The top of a compressor's oil vessel carries a valve block. We need the lid between them.

Positions are from the vessel's axis.

- Below: a steel tube, 152.4 outside and 5 thick, welded on all round. A small sheet baffle is welded to the lid's underside.
- Above: an aluminium block on a rubber gasket only 0.5 thick. Its four M8 screws, at x -36 and 37, y ±31, reach 9 into the lid.
- Air passage: 12 mm, at x 5, y 22.
- Oil passage: 8 mm, at x -47.5, y 0. A dip tube, 12 outside and 9 inside, hangs under it and is welded in.
- Pressure: 14 bar at most, and 0 to 10 bar at each start, up to 20 an hour.
- Oil at about 80 °C must not leak past the screws.
- Yearly need: 1,500.

The lid is a pressure end and a mounting face at once, so it is a thick flat disc. It is laser-cut from S235 plate, which welds to the tube, the baffle and the dip tube.

- **Gasket face.** A gasket 0.5 thick cannot fill the waves of rolled plate, so the top is milled.
- **Thickness.** At 18.5 the M8 threads can be 11 deep and stay blind: 1.7 of steel is left under the drill's point, so no oil reaches the screws. At 14 bar the solid disc, taken as freely supported, sees 1.24 × 1.4 × 71.2² / 18.5² = 26 MPa. The holes raise that locally.
- **Diameter.** At 162.4 it stands 5 beyond the tube all round, a ledge for the weld.
- **Oil passage.** From below it is 12.2 wide for 8 mm, then 8 wide. The step locates the dip tube's end before welding.
- **Air passage.** A plain 12 mm hole matches the block's.

The part in CadQuery (millimetres):

```python
"""Vessel lid."""

import cadquery as cq

PITCH = {4: 0.7, 5: 0.8, 6: 1, 8: 1.25, 10: 1.5, 12: 1.75}  # ISO 261
CORE = {4: 3.3, 5: 4.2, 6: 5, 8: 6.8, 10: 8.5, 12: 10.2}
VESSEL_D = 152.4
VESSEL_LID_T = 18.5
MANIFOLD_HOLES = [(x, y) for x in (-36, 37) for y in (-31, 31)]
THERMO_X = -55
SEPARATOR_X = 5
WET_RISER, OIL_RISER = (SEPARATOR_X, 22), (THERMO_X + 7.5, 0)


def tap(d, depth):
    """A tapped hole down from the origin, with a core hole that ends in the drill's point."""
    core_r = CORE[d] / 2
    core_depth = depth + 3 * PITCH[d]
    return (
        cq.Workplane("XZ")
        .polyline([
            (0, 0),
            (d / 2, 0),
            (d / 2, -depth),
            (core_r, -depth),
            (core_r, -core_depth),
            (0, -core_depth - 0.3 * CORE[d]),
        ])
        .close()
        .revolve(360, (0, 0, 0), (0, 1, 0))
    )


lid = (
    cq.Workplane("XY")
    .circle((VESSEL_D + 10) / 2)
    .extrude(VESSEL_LID_T)
    .pushPoints([WET_RISER])
    .circle(12 / 2)
    .cutThruAll()
    .pushPoints([OIL_RISER])
    .circle(8 / 2)
    .cutThruAll()
    .pushPoints([OIL_RISER])
    .circle(12.2 / 2)
    .cutBlind(8)
)

manifold_tap = tap(8, 11)
for x, y in MANIFOLD_HOLES:
    lid = lid.cut(manifold_tap.translate((x, y, VESSEL_LID_T)))

result = lid
```
